Two 6205 bearings (25 × 52 × 15 mm) carry a drive wheel's shaft in one straight 52 mm bore. This part keeps their outer rings apart.

The inner rings are clamped on the shaft against a separate spacer, 44.0 mm long and 32 mm across, which turns inside yours. The outer rings lie between a shoulder at the wheel end and the gearbox's spigot at the other. Clamping the inner rings must not load the balls.

When the wheel is pushed inward, up to 500 N may pass through your part from one outer ring to the other. It sits in a closed space. Each machine has two wheels, so we make 24 a year.

Length decides this part. It is 43.8 mm long, 0.2 mm shorter than the inner spacer. The clamped inner rings then set the bearings' distance, and the outer rings keep a little end play instead of being forced apart.

The outside is 51.8 mm, so it slips into the 52 mm bore by hand. The bore is 46 mm. That leaves 7 mm all round the turning spacer and a wall of 2.9 mm, which presses on the outer rings only. The end face has 445 mm², so 500 N gives about 1 MPa, and mild steel is ample.

It is turned from tube. Both faces are cut in one chucking, so they are parallel and do not tilt a bearing. A film of oil is the only finish.

The part in CadQuery (millimetres):

```python
"""Outer spacer."""

import cadquery as cq

BEARING, BEARING_AT = (25, 52, 15), (-7, -66)  # 6205


def make_ring(outer, inner, length):
    return cq.Workplane("XY").circle(outer / 2).circle(inner / 2).extrude(length)


SPACER_L = BEARING_AT[0] - BEARING_AT[1] - BEARING[2]
OUTER_SPACER = (BEARING[1] - 0.2, 46, SPACER_L - 0.2)

result = make_ring(*OUTER_SPACER)
```
